A chain conveyor runs over 540 mm modules, out along the top and back underneath. Each run needs a guide in each module. The same guide should serve both, upside down below.

Heights are from the chain's centre line, lengths from the module's left edge.

- Chain: 24 mm wide over its plates, 10 mm high. Every 54 mm one 4 mm pin is 34 mm long. It runs at 130 mm/s and loads a module's guide with about 5 N.
- Carriers on the chain are 34 mm wide; their undersides are at +6.5 mm.
- Seat at -16 mm, with M4 threads at 85 and 455 mm.
- In the upper run the guide sits in a channel 52.4 mm wide inside, which it has to centre.
- At each seam the chain must pass without catching, also after a 20 K temperature rise.
- No oil: it would reach the parts carried.
- 192 a year.

Dry running at low load suits HDPE, and a constant section suits extruded chain guide, sawn to 538 mm, drilled and, at one hole, milled.

The slot is 24.8 mm wide, with its floor 5.05 mm below the chain's centre, so the upper run slides on its link plates. Side grooves, 35 mm across and 5 mm high, take the long pins. Turned over, the chain drops 0.5 mm and hangs by those pins, so one section does both jobs. The top stays at +5 mm, 1.5 mm under the carriers. Its upper edges widen to 52.2 mm and centre the channel.

Each end stops 1 mm inside the module. Over 20 K the plastic grows about 1.6 mm, less than the 2 mm gap.

Two 5 mm dowels line up each seam, tight in the right end and free in the next track's left end. Conical mouths at both ends lead pins and plates in. The M4 screws are countersunk below the slot's floor. In two round holes they would hold the guide fast lengthwise: the 370 mm between them grows 1.1 mm over 20 K, and with nowhere to go the guide would strain at its screws and could bow. So only the hole at 85 mm is round. The one at 455 mm is 3 mm longer along the guide, countersink and all, and lets it slide 1.5 mm either way. Its screw is only lightly tightened, so medium threadlocker in the seat's thread keeps it from working loose.

CAD program (FreeCAD, mm):

```python
"""Module track."""

import FreeCAD as App
import Part
from FreeCAD import Vector

HEADS = 10
HEAD_PITCH = 54
MODULE = HEADS * HEAD_PITCH
CLEAR = {3: 3.4, 4: 4.5, 5: 5.5, 6: 6.6, 8: 9, 10: 11, 12: 13}
LINK_H = 10
CHAIN_HALF = 12
PIN_HALF = 17
TRACK_HALF, TRACK_BASE = 23, 16
DOWEL, DOWEL_PLAY, DOWELS_AT, TRACK_MOUTHS = (5, 16), (0.1, -0.1), [(-15, -10.5), (15, -10.5)], [(15, 0, 9), (9, -1, 12)]
LEAD_GUIDE_HALF = 26.2
MODULE_SECTION = {"x": (0, MODULE), "brackets": (85, 455)}


def both(half):
    return -half, half


def block(xs, ys, zs):
    return Part.makeBox(xs[1] - xs[0], ys[1] - ys[0], zs[1] - zs[0], Vector(xs[0], ys[0], zs[0]))


def inset(span, by):
    return span[0] + by, span[1] - by


def span_of(section):
    return inset(section["x"], 1)


def slot(x, z, length, d):
    """Outline of a long hole along x; the length is between the centres of its ends."""
    r = d / 2
    x1, x2 = x - length / 2, x + length / 2
    a, b = Vector(x1, -r, z), Vector(x2, -r, z)
    c, e = Vector(x2, r, z), Vector(x1, r, z)
    return Part.Wire([
        Part.LineSegment(a, b).toShape(),
        Part.Arc(b, Vector(x2 + r, 0, z), c).toShape(),
        Part.LineSegment(c, e).toShape(),
        Part.Arc(e, Vector(x1 - r, 0, z), a).toShape(),
    ])


TRACK_FLOOR, TRACK_SLOT, TRACK_GROOVE = -LINK_H / 2 - 0.05, CHAIN_HALF + 0.4, (PIN_HALF + 0.5, 2.5)
TRACK_SINK, TRACK_SLIDE = 4.8, 3  # the countersinks' radius; the right hole's extra length, as the plastic between the screws grows 1.1 over 20 K
section = MODULE_SECTION
fixed, sliding = section["brackets"]

xs = span_of(section)
part = block(xs, both(TRACK_HALF), (-TRACK_BASE, LINK_H / 2))
part = part.fuse(block(xs, both(LEAD_GUIDE_HALF - 0.1), (0, LINK_H / 2))).removeSplitter()
part = part.cut(block(xs, both(TRACK_SLOT), (TRACK_FLOOR, LINK_H)))
part = part.cut(block(xs, both(TRACK_GROOVE[0]), both(TRACK_GROOVE[1])))

part = part.cut(Part.makeCylinder(CLEAR[4] / 2, TRACK_BASE, Vector(fixed, 0, -TRACK_BASE)))
part = part.cut(Part.makeCone(0, TRACK_SINK, TRACK_SINK, Vector(fixed, 0, TRACK_FLOOR - TRACK_SINK)))

part = part.cut(Part.Face(slot(sliding, -TRACK_BASE, TRACK_SLIDE, CLEAR[4])).extrude(Vector(0, 0, TRACK_BASE)))
# the long hole's countersink, also at 90 degrees
sink = [slot(sliding, TRACK_FLOOR - deep, TRACK_SLIDE, 2 * (TRACK_SINK - deep)) for deep in (4, 0)]
part = part.cut(Part.makeLoft(sink, True, True))

for x, inward, play in zip(xs, (1, -1), DOWEL_PLAY):
    for y, z in DOWELS_AT:
        part = part.cut(Part.makeCylinder((DOWEL[0] + play) / 2, DOWEL[1], Vector(x - DOWEL[1] / 2, y, z), Vector(1, 0, 0)))
    for y, z, d in TRACK_MOUTHS:
        for at in both(y):
            part = part.cut(Part.makeCone(d / 2, 0, d / 2, Vector(x, at, z), Vector(inward, 0, 0)))

result = part.removeSplitter()
Part.show(result)
```
